A joint of a robot arm reads its output angle from a magnetic disc, 20 mm in bore, 34.5 mm across and 3 mm thick, above a chip on a circuit board. The angle arrives by a thin tube, 14 mm outside and 12 mm inside, which carries wires and ends 9.4 mm above the board's top; the disc's lower face has to run 1.4 mm above the board, leaving 0.5 mm of air over the chip, and a bush for the wires begins at 13.5 mm. Design what carries the disc on the tube: it turns slowly without load, must come off without breaking a bond so that the board can be changed, and is needed 240 times a year.

The air gap decides the shape. The hub is a cap: the tube enters 8 mm deep and stops against a 2 mm lip. The disc's face lies level with the hub's lower end, so 9.4 − 8 = 1.4 mm above the board comes from one turned length, with nothing to adjust.

The disc is bonded on the bench to a 19.96 mm seat, 3 mm long, against a 22 mm collar. The bore is 14.04 mm, a sliding fit. Two M2 set screws, 90° apart in the collar's 4 mm wall, hold the hub, and easing them frees hub and disc together.

I turn it from 7075: it is not magnetic, so it leaves the disc's field alone, and it takes small threads well. The lip's bore matches the tube's 12 mm, and its outer edge is chamfered for the wires. At 10 mm long, the hub ends 2.1 mm below the bush.

The part in CadQuery (millimetres):

```python
"""Output encoder hub. Its disc is bonded to it on the bench. It caps the conduit, whose end sets the air gap, and comes off when two set screws are eased. The board's top lies at z = 79.6, so the hub stands from z = 81 to 91."""

import cadquery as cq

SNUG = 0.04  # the clearance of a sliding seat that has to run true
LEAD = 0.5  # lead-in chamfer
MOTOR_END = 50
END_PLATE_T = 7
STANDOFF_H = 21
BOARD_T = 1.6
BRAKE_Z = MOTOR_END + END_PLATE_T
BOARD_Z = BRAKE_Z + STANDOFF_H
SENSOR_H, SENSOR_AIR = 0.9, 0.5  # the encoder chip's DFN package, and the air between it and its disc
ENCODER_T = 3
ENCODER_GAP = SENSOR_H + SENSOR_AIR
ENCODER_BORE = 20
OUTPUT_DISC_Z = BOARD_Z + BOARD_T + ENCODER_GAP
CONDUIT_D, CONDUIT_BORE, CONDUIT_Z = 14, 12, (-60, OUTPUT_DISC_Z + 8)
SET_SCREW_D, SET_SCREW_WALL = 2, 5

seat, end = OUTPUT_DISC_Z + ENCODER_T, CONDUIT_Z[1]
outer_r = (CONDUIT_D + 8) / 2
disc_r = (ENCODER_BORE - SNUG) / 2
socket_r = (CONDUIT_D + SNUG) / 2

hub = (
    cq.Workplane("XZ")
    .polyline([
        (socket_r, OUTPUT_DISC_Z),
        (disc_r, OUTPUT_DISC_Z),
        (disc_r, seat),
        (outer_r, seat),
        (outer_r, end + 2),
        (CONDUIT_BORE / 2, end + 2),
        (CONDUIT_BORE / 2, end),
        (socket_r, end),
    ])
    .close()
    .revolve(360, (0, 0), (0, 1))
    .faces(">Z").edges().chamfer(LEAD)
    .faces("<Z").edges(cq.selectors.RadiusNthSelector(0)).chamfer(LEAD)
)

# Threads through the wall for the set screws
thread = (
    cq.Workplane("YZ", origin=(outer_r - SET_SCREW_WALL, 0, end - 2.5))
    .circle(SET_SCREW_D / 2)
    .extrude(SET_SCREW_WALL + 0.1)
)
for angle in (180, 270):
    hub = hub.cut(thread.rotate((0, 0, 0), (0, 0, 1), angle))

result = hub
```
